A treatment chair's head support slides up and down on a flat steel post, 40 × 15 mm, guided on top of the backrest's cross beam. This is the fixed guide round the post. Heights are from the beam's top.

- The post passes on down through the beam; at full height its lower end is at 105 mm.
- A plastic liner, at least 2 mm thick all round, goes in from above.
- From behind, three screws reach the post: M10 clamp at 123 mm, M6 stop at 140 mm and 9 mm to the right, M8 gib screw at 168 mm. Their threads are in a separate plate, 40 mm wide, on the rear face.
- 250 N pushes the head support back at 540 mm.
- The shell's opening is 56 mm wide.
- 200 a year.

Stock box section already has the right shape: 50 × 30 × 2.5 mm leaves 45 × 25 inside, so the liner has a gap of 2.5 mm to fill at the post's edges and 5 mm at its faces. It fits the shell's opening with 3 mm on each side.

The head load bends it most where it is welded to the beam: 250 N × 540 mm = 135 N m, about 40 MPa, so S235 will do. I saw it 182 mm long. The raised post then still has 77 mm in the socket, and the gib screw, 14 mm below the mouth, bears on it close to the top.

The three holes are in the rear wall only, at clearance size: 11, 6.6 and 9 mm. A 2.5 mm wall is too thin for threads, which is why they are left to the plate behind. Both ends are square saw cuts and the bottom stays open for the post.

The part in build123d (millimetres):

```python
"""Post socket. Heights here start at the backrest's hinge, so the beam's top lies at z = 370; the rear is toward -y."""

from build123d import *

BEAM_TUBE = (50, 30, 2.5)
SOCKET_TUBE = (50, 30, 2.5)
CLEAR = {3: 3.4, 4: 4.5, 5: 5.5, 6: 6.6, 8: 9, 10: 11}  # ISO 273 clearance holes
UPRIGHT_Z = (25, 320)
BEAM_Z = UPRIGHT_Z[1] + BEAM_TUBE[0] / 2
HEIGHT_KNOB_Z = 493
POST_STOP = (9, 510)
SOCKET_TOP = 552
POST_STOP_D = 6
GIB_D = 8
GIB_Z = 538


def facing(point, direction, x_dir=None):
    return Location(Plane(origin=point, x_dir=x_dir, z_dir=direction))


LOW = (Align.CENTER, Align.CENTER, Align.MIN)
Y = Vector(0, 1, 0)


def stud(point, direction, d, length, mode=Mode.ADD):
    with Locations(facing(point, direction)):
        Cylinder(d / 2, length, align=LOW, mode=mode)


def bore(point, direction, d, depth):
    stud(point, direction, d, depth, Mode.SUBTRACT)


def tube(section, plane, start, end):
    """Stock box section; its width lies along the plane's x."""
    width, height, wall = section
    with BuildPart() as length:
        with BuildSketch(plane.offset(start)):
            RectangleRounded(width, height, 2 * wall)
            RectangleRounded(width - 2 * wall, height - 2 * wall, wall, mode=Mode.SUBTRACT)
        extrude(amount=end - start)
    return length.part


SOCKET_LOW = BEAM_Z + BEAM_TUBE[0] / 2
POST_HOLES = [(0, HEIGHT_KNOB_Z, 10), (*POST_STOP, POST_STOP_D), (0, GIB_Z, GIB_D)]

with BuildPart() as guide:
    add(tube(SOCKET_TUBE, Plane.XY, SOCKET_LOW, SOCKET_TOP))
    for x, z, d in POST_HOLES:
        bore((x, -SOCKET_TUBE[1] / 2, z), Y, CLEAR[d], SOCKET_TUBE[2])

result = guide.part
```
